The palm side of a prosthetic hand needs a removable cover. It takes the pressure of a 0.5 kg bottle and 50 N knocks. Datum: wrist face, x to the fingertips, y to the palm, z to the thumb, in mm.

The frame's rim lies at y 5.6, with corners (x,z) (0,−35), (54,−40.3), (64.5,−44.2), (80.5,−40.6), (80.5,−19.5), (87.5,−16.5), (87.5,0.5), (93,3.5), (93,41), (76,45.2), (43,39.2), (43,15.3), (0,15.3). The thumb swings in the corner left free; its leads enter at x 18 to 25. M3 inserts sit in the rim at (76,41.2), (66,−40.2), (4.8,11), (4.8,−30.2).

Inside are a servo (body x 47.5 to 76.5, z 9.4 to 33, up to y 25.5) and two loose cross rods ending at z ±37.5, at (x,y) (51.2,7.6) and (75.3,7.3), which the cover must keep in. The servo is screwed to a wall of the frame at x 43.3 to 47, z 4.2 to 37.3, up to y 25.3; it closes the notch's side at x 43, where the cover stays open for it. A wrist block 27.6 wide round z −13 passes through the end wall up to y 19.8. Cords run to knuckles at z ±10 and ±30, below y 11. Stay under y 32. Five a year.

A hollow shell with this outline, five times a year, is a print: ABS, standing on its rim, so that supports mark only the inside. The side walls are 1.8 mm.

The palm's face lies at y 27.6. The servo comes to within about 2 mm of it, so a bump 1.6 mm high adds wall over the servo's middle. There is a shallow hollow beside it, and the edges towards the fingers are rounded back in steps.

The four screws bear on seats at y 26, on columns that reach down to the frame, so tightening them doesn't bend the shell. The two sunk seats at the wrist have collars behind them to keep the wall whole.

Two ribs stand 0.5 mm off the rods' ends where the wall is too far away to hold them. The wrist block gets 0.3 mm of play all round. A slot in the notch's wall lets the thumb's leads sweep as it swings.

CAD program (CadQuery, mm):

```python
"""Palm cover."""

import math
import cadquery as cq

KNUCKLES = dict(index=(101, 30), middle=(101, 10), ring=(95.5, -10), little=(88.5, -30))  # x, z
LEAD_IN = 0.4
SHEAVE_ARM = 3.5
BACK_SEAM = -8
PALM_SEAM = 5.6
PALM_Y = 27.6
WALL = 1.8
PLAY = 0.3
KNUCKLE_FACE = 8
NOTCH_X, NOTCH_Z = 43, 15.3
ULNAR_SIDE = [(0, -35, 5), (54, -40.3, 20), (64.5, -44.2, 6)]
RADIAL_SIDE = [(76, 45.2, 6), (NOTCH_X, 39.2, 40), (0, 28.5, 5)]
STEPS = [(80.5, -40.6, 4), (80.5, -19.5, 1.5), (87.5, -16.5, 3), (87.5, 0.5, 1.5), (93, 3.5, 3), (93, 41, 5)]
COVER_PLAN = [*ULNAR_SIDE, *STEPS, RADIAL_SIDE[0], (NOTCH_X, 39.2, 3), (NOTCH_X, NOTCH_Z, 1), (0, NOTCH_Z, 4)]
COVER_LEVELS = [(PALM_SEAM, 0, 0), (12, 0, 0), (18, 0, 0.8), (22.5, 0.3, 3), (25.6, 1.5, 6), (PALM_Y, 4, 9.5)]  # y, sides drawn in, steps drawn back
COVER_EDGES = [1, 1, 1, 0, 0, 0, 0, 0, 0.7, 0.5, 0.2, 0.5, 0.8]  # how much of that rounding each edge takes
COVER_SCREWS = [(76, 41.2), (66, -40.2), (4.8, 11), (4.8, -30.2)]
SCREW_BOSS = 7.4
PALM_SEAT_Y = 26
SLIT_W = 0.8
THENAR, THENAR_R, THENAR_H = (57, 25), 45, 1.6
HOLLOW, HOLLOW_R, HOLLOW_H = (43, -10), 110, 2
VALLEYS, VALLEY_R, VALLEY_FALL = [(59, -18.5), (66, 1.5)], 16, 3  # between the mounds under the fingers: where each starts, and its slope
STEP_SLIT, STEP_SLIT_L, STEP_SLIT_SLANT = (87, 24.6, 3), 4.5, 25
STEP_SLIT_LEAN = 35  # it leans inward, and so passes right through the step's steep wall
THUMB_SLOT_X, THUMB_SLOT_TOP = (18, 25), 24  # the thumb's leads sweep along it as the thumb swings
M3_CLEAR = 3.4
MOTOR_X = 60
SPOOL_AT = 3.9
SPOOL_FLANGE = 0.8
SPOOL_BAY = 1.8
SPOOL_HUB = 4.4
SPOOL_BODY = 2 * (SPOOL_FLANGE + SPOOL_BAY) + SPOOL_HUB
BAYS = {side: (SPOOL_BODY + side * (SPOOL_HUB + SPOOL_BAY)) / 2 for side in (-1, 1)}  # middles of the straightening and the bending strand's bays
LEVER_PIVOT = (51.2, 7.6)
LEAD_SHEAVE_AT = (MOTOR_X + SPOOL_AT + BAYS[1] + SHEAVE_ARM, 7.3)
ROD_L = 75
ROD_PLAY = 0.5
THUMB_AXIS = (19.5, 27)
SERVO_X = (47.5, 50, 76.5)
SERVO_Z = (-17.6, 6)
SERVO_W = 12
JOURNAL_X = (NOTCH_X + PLAY, 47)
WRIST_AXIS = (6, -13)
WRIST_PAD = 0.4
WRIST_WALL = 8.5
WRIST_BLOCK = 27.6


def outline(workplane, corners):
    """A closed wire on a workplane through corners (u, v, radius)."""
    spots, bends = [cq.Vector(u, v) for u, v, _ in corners], []
    for before, here, after, (_, _, r) in zip(spots[-1:] + spots, spots, spots[1:] + spots, corners):
        a, b = (before - here).normalized(), (after - here).normalized()
        half = math.acos(a.dot(b)) / 2
        reach = r / math.tan(half)
        bends.append((here + a * reach, here + (a + b).normalized() * (r / math.sin(half) - r), here + b * reach, r))
    path = workplane.moveTo(bends[0][0].x, bends[0][0].y)
    for k, (start, middle, end, r) in enumerate(bends):
        if k:
            path = path.lineTo(start.x, start.y)
        if r:
            path = path.threePointArc((middle.x, middle.y), (end.x, end.y))
    return path.close()


def drawn_in(corners, amounts):
    """The corners of an anticlockwise outline whose edges have moved inward by these amounts."""
    spots = [cq.Vector(u, v) for u, v, _ in corners]
    inward = [cq.Vector(0, 0, 1).cross(b - a).normalized() for a, b in zip(spots, spots[1:] + spots)]
    moved = []
    for k, (u, v, r) in enumerate(corners):
        m, n, p, q = inward[k - 1], inward[k], amounts[k - 1], amounts[k]
        turn = m.x * n.y - m.y * n.x
        moved.append((u + (p * n.y - q * m.y) / turn, v + (q * m.x - p * n.x) / turn, max(r - math.copysign(min(p, q), turn), 0.6)))
    return moved


def level(y):
    """The plane of the palm at height y; its coordinates are the hand's x and z, and it faces the back of the hand."""
    return cq.Workplane("XZ", origin=(0, y, 0))


def slab(xs, ys, zs):
    """A rectangular pad or pocket."""
    (x0, x1), (y0, y1), (z0, z1) = sorted(xs), sorted(ys), sorted(zs)
    return cq.Workplane(origin=(x0, y0, z0)).box(x1 - x0, y1 - y0, z1 - z0, centered=False)


def cover_loft(wall):
    """The palm cover's body from the seam up to the palm's face; with a wall, the room inside."""
    sections = []
    for y, sides, back in COVER_LEVELS:
        corners = [(x - back * (k in range(3, 9)), z, r) for k, (x, z, r) in enumerate(COVER_PLAN)]
        share = (y - PALM_SEAM) / (PALM_Y - PALM_SEAM)
        height = y - (wall + 0.2) * share - (1 - share) if wall else y
        amounts = [wall + (sides * (1 - 0.3 * wall)) * edge for edge in COVER_EDGES]
        sections.append(outline(level(height), drawn_in(corners, amounts)).val())
    return cq.Workplane(obj=cq.Solid.makeLoft(sections))


def wrist_block(length, play=0.0):
    """The frame's wrist wall, which stands through the palm cover."""
    (y, z), half = WRIST_AXIS, WRIST_BLOCK / 2 + play
    corners = [(BACK_SEAM, z - half, 0), (y + half, z - half, 3), (y + half, z + half, 3), (BACK_SEAM, z + half, 0)]
    return outline(cq.Workplane("YZ", origin=(-WRIST_PAD, 0, 0)), corners).extrude(length)


hollow = (HOLLOW[0], PALM_Y - HOLLOW_H + HOLLOW_R, HOLLOW[1])

room = (
    cover_loft(WALL)
    .cut(cq.Workplane(origin=hollow).sphere(HOLLOW_R + WALL))
    .cut(level(0).pushPoints(COVER_SCREWS).circle((SCREW_BOSS - 1) / 2).extrude(-30))
    # collars that keep the wall whole under the two sunk heads at the wrist
    .cut(level(PALM_SEAT_Y - WALL).pushPoints(COVER_SCREWS[2:]).circle((SCREW_BOSS + WALL) / 2).extrude(-5))
)
for x, side in ((LEAD_SHEAVE_AT[0], -1), (LEVER_PIVOT[0], 1)):  # ribs that keep the rods in, where wall or boss stands too far off
    room = room.cut(slab((x - 2, x + 2), (0, PALM_Y), (side * (ROD_L / 2 + ROD_PLAY), side * 50)))

thenar = (
    cq.Workplane(origin=(THENAR[0], PALM_Y + THENAR_H - THENAR_R, THENAR[1]))
    .sphere(THENAR_R)
    .cut(slab((0, 120), (-80, PALM_Y - 0.1), (-100, 100)))
)
cover = cover_loft(0).union(thenar).cut(cq.Workplane(origin=hollow).sphere(HOLLOW_R))

fall = math.radians(VALLEY_FALL)
for x, z in VALLEYS:
    start = cq.Plane(origin=(x, PALM_Y + VALLEY_R + 0.05, z), normal=(math.cos(fall), -math.sin(fall), 0))
    cover = cover.cut(cq.Workplane(start).circle(VALLEY_R).extrude(20))

cover = cover.cut(room)

step_slit = (
    cq.Workplane()
    .box(STEP_SLIT_L, SLIT_W, 16)
    .rotate((0, 0, 0), (1, 0, 0), 90 - STEP_SLIT_LEAN)
    .rotate((0, 0, 0), (0, 1, 0), -STEP_SLIT_SLANT)
    .translate(STEP_SLIT)
)
cover = cover.cut(step_slit)

screws = level(PALM_SEAT_Y).pushPoints(COVER_SCREWS)
cover = (
    cover.union(screws.circle((SCREW_BOSS - 1.4) / 2).extrude(8))
    .cut(level(PALM_SEAT_Y).pushPoints(COVER_SCREWS).circle((SCREW_BOSS - 1) / 2).extrude(-3))
    .copyWorkplane(cq.Workplane("ZX", origin=(0, PALM_SEAT_Y, 0)))
    .pushPoints([(z, x) for x, z in COVER_SCREWS])
    .cskHole(M3_CLEAR, M3_CLEAR + 2 * LEAD_IN, 90, depth=22)
)

for x, z in KNUCKLES.values():  # ways of the bending strands
    cover = cover.cut(slab((x - KNUCKLE_FACE - 6, x), (PALM_SEAM, 11.5), (z - 4.7, z + 4.7)))

cover = cover.cut(wrist_block(WRIST_WALL + 1, PLAY))
cover = cover.cut(slab((NOTCH_X - 2, JOURNAL_X[1] + PLAY), (PALM_SEAM, PALM_Y - 2), (NOTCH_Z - 4, THUMB_AXIS[1] + 10.6)))  # servo wall
cover = cover.cut(slab((JOURNAL_X[1], SERVO_X[2] + PLAY), (PALM_SEAM, THUMB_AXIS[0] + SERVO_W / 2 + PLAY), [THUMB_AXIS[1] + z for z in SERVO_Z]))  # servo

x0, x1 = THUMB_SLOT_X
way = [(x0, 0, 0), (NOTCH_X, 0, 0), (NOTCH_X, 21, 0), (34, 12, 3), (x1, 12, 3), (x1, THUMB_SLOT_TOP, 3), (x0, THUMB_SLOT_TOP, 3)]
cover = cover.cut(outline(cq.Workplane(origin=(0, 0, NOTCH_Z - 4)), way).extrude(5))  # way of the thumb's leads

result = cover
```
